This is the middle of a servomotor's body: it holds the stator core, takes its torque and sheds its heat. Lengths run rearward from the front joint face, positions from the shaft's axis.

- Core: 88 mm across, from 27 to 97. It has a tab at 30°, 5 wide, reaching radius 44.9. It drops into the hot body from the rear, and resin is then cast at its front from 15.5 to 27.
- Front shield: spigot 91 h6, 4 long. Rear housing: joint face at 102, spigot 91.05 js6, 4 long. A 1.5 mm O-ring seals each spigot's root.
- Four M4 tie bolts at (28.5, 46) and its quarter turns.
- Four M8 screws on a 115 circle at 45°, with 15 mm washers, must pass outside. The body may be 100 wide.

Peak torque is 15 N m and the case reaches 117 °C. The core must stay put when any shrink fit has faded. We build 3,000 a year.

Everything here runs straight from end to end except the seats and a resin groove, so I extrude the profile in 6063-T6, saw it and turn both ends. The profile is 100 mm square. Its corner flutes clear the M8 washers, and 4.5 mm channels take the tie bolts.

The bore is extruded at 86.5 mm. From the rear I turn the core's seat to 87.9, which leaves a ledge at 27 for the core to land on and 0.1 mm of shrink. At 117 °C that shrink is gone, so torque goes through an extruded keyway, 5.4 wide and out to radius 45.3, with 0.2 mm of play a side for dropping in. A groove 3 wide and 89 across, from 19 to 22, fills with resin and holds the core endwise.

Both registers are 91 mm, just clear of the keyway, so their bores stay whole. The shrunk-in core swells the rear one by about 0.05, which is why its spigot is 91.05. Each has a recess 2 wide and 1.15 deep, which squeezes the O-ring by 23%.

The model, in FreeCAD:

```python
"""Stator housing. z runs rearward from the motor's mounting face, which lies 10 ahead of the front joint face."""

import FreeCAD as App
import Part
from FreeCAD import Vector
from math import atan2, cos, degrees, hypot, radians, sin

FLANGE = 100
FLANGE_T = 10
TIE_AT = (28.5, 46)
BODY, FLAT, FLUTE_AT, FLUTE_R, EDGE_R = FLANGE, 65, 33.2, 7.5, 1  # the flutes clear M8 screws on washers ISO 7092
GROOVE_PITCH, GROOVE_R, GROOVE_DEPTH = 14.4, 1.2, 0.8
HOUSING_END = 112
LEAD_IN = 0.5
REGISTER_DEPTH = 4.5
STATOR_REGISTER_D = 91  # at both ends of the stator housing, clear of its keyway
RECESS_W = 2
RECESS_DEPTH = 1.15
M4_CLEAR = 4.5
STATOR_D = 88
STACK_Z = 37
SHRINK_FIT, EXTRUDED_BORE = 0.1, 86.5
TAB_ANGLE, TAB_W, TAB_TO, TAB_R, TAB_PLAY = 30, 5, 44.9, 0.4, 0.2
RESIN_GROOVE_D, RESIN_GROOVE_Z, RESIN_GROOVE_W = 89, 29, 3
UNDERCUT = 0.25
UNDERCUT_L = 2

ORIGIN, Z_AXIS = Vector(0, 0, 0), Vector(0, 0, 1)
HOUSING_L = HOUSING_END - FLANGE_T


def polar(r, angle):
    return r * cos(radians(angle)), r * sin(radians(angle))


def turned(point, angle):
    return polar(hypot(*point), degrees(atan2(point[1], point[0])) + angle)


def pinwheel(point):
    return [turned(point, 90 * k) for k in range(4)]


def polygon(points):
    return Part.Face(Part.makePolygon([*points, points[0]]))


def upright_edges(shape):
    return [e for e in shape.Edges if e.BoundBox.ZLength > 1]


def section(points):
    """A half section to revolve about z, through (r, z)."""
    return polygon([Vector(r, 0, z) for r, z in points])


def cut_away(contour, side):
    """What the lathe takes off: everything from a contour, which runs inward, to one side along z."""
    far = contour[0][1] + 60 * side
    profile = section([*contour, (contour[-1][0], far), (contour[0][0], far)])
    return profile.revolve(ORIGIN, Z_AXIS, 360)


TIES = pinwheel(TIE_AT)
CHANNELS = TIES + pinwheel(TIE_AT[::-1])
BODY_GROOVES = [GROOVE_PITCH * (k - 1.5) for k in range(4)]
OUTSIDE = 75  # a radius beyond every corner


def grooved_body(grooves):
    """The square with its fluted corners and grooved sides."""
    half, flat, flute = BODY / 2, FLAT / 2, FLUTE_AT
    corners = [turned(p, 90 * k) for k in range(4) for p in ((half, flat), (flute, flute), (flat, half))]
    body = polygon([Vector(x, y, FLANGE_T) for x, y in corners]).extrude(Vector(0, 0, HOUSING_L))
    flutes = [e for e in upright_edges(body) if hypot(e.CenterOfMass.x, e.CenterOfMass.y) < half]
    body = body.makeFillet(FLUTE_R, flutes)
    edges = [e for e in upright_edges(body) if max(abs(e.CenterOfMass.x), abs(e.CenterOfMass.y)) > half - 0.01]
    body = body.makeFillet(EDGE_R, edges)
    cutters = []
    for g in grooves:
        groove = Part.makeCylinder(GROOVE_R, HOUSING_L, Vector(half + GROOVE_R - GROOVE_DEPTH, g, FLANGE_T))
        cutters += [groove.rotated(ORIGIN, Z_AXIS, side) for side in (0, 90, 180, 270)]
    return body.cut(cutters)


def register(face_z, way, d):
    """Turned contour of a joint face, its O-ring recess and its register, which go in along way."""
    floor, r = face_z + way * RECESS_DEPTH, d / 2
    return [(OUTSIDE, face_z), (r + RECESS_W, face_z), (r + RECESS_W, floor), (r + 0.3, floor), (r, floor + way * 0.3),
            (r, face_z + way * REGISTER_DEPTH)]


def undercut(r, shoulder_z):
    """The end of a bore that runs toward -z, relieved as DIN 509 E so that a sharp ring lies flat on the shoulder."""
    return [(r, shoulder_z + UNDERCUT_L), (r + UNDERCUT, shoulder_z + UNDERCUT_L - 1), (r + UNDERCUT, shoulder_z)]


STATOR_SEAT_R = (STATOR_D - SHRINK_FIT) / 2
HOUSING_FRONT = [*register(FLANGE_T, 1, STATOR_REGISTER_D), (EXTRUDED_BORE / 2 - 1, FLANGE_T + REGISTER_DEPTH)]
HOUSING_BACK = [*register(HOUSING_END, -1, STATOR_REGISTER_D), (STATOR_SEAT_R + LEAD_IN, HOUSING_END - REGISTER_DEPTH),
                (STATOR_SEAT_R, HOUSING_END - REGISTER_DEPTH - 1), *undercut(STATOR_SEAT_R, STACK_Z), (EXTRUDED_BORE / 2 - 1, STACK_Z)]


def keyed_round(d, width, reach):
    """A cylinder with the keyway for the stator's tab, on +x."""
    key = Part.makeBox(reach, width, HOUSING_L, Vector(0, -width / 2, FLANGE_T))
    key = key.makeFillet(TAB_R, [e for e in upright_edges(key) if e.CenterOfMass.x > reach - 0.01])
    return Part.makeCylinder(d / 2, HOUSING_L, Vector(0, 0, FLANGE_T)).fuse(key).removeSplitter()


def housing_bore():
    return keyed_round(EXTRUDED_BORE, TAB_W + 2 * TAB_PLAY, TAB_TO + 2 * TAB_PLAY)


housing = grooved_body(BODY_GROOVES)
# tie bolts run in four of the eight channels
housing = housing.cut([Part.makeCylinder(M4_CLEAR / 2, HOUSING_L, Vector(x, y, FLANGE_T)) for x, y in CHANNELS])
resin_groove = Part.makeCylinder(RESIN_GROOVE_D / 2, RESIN_GROOVE_W, Vector(0, 0, RESIN_GROOVE_Z))
# all turned to the tab's angle, so that the seams of the round faces fall in the keyway
for cutter in (housing_bore(), cut_away(HOUSING_FRONT, -1), cut_away(HOUSING_BACK, 1), resin_groove):
    housing = housing.cut(cutter.rotated(ORIGIN, Z_AXIS, TAB_ANGLE))

result = housing
Part.show(result)
```
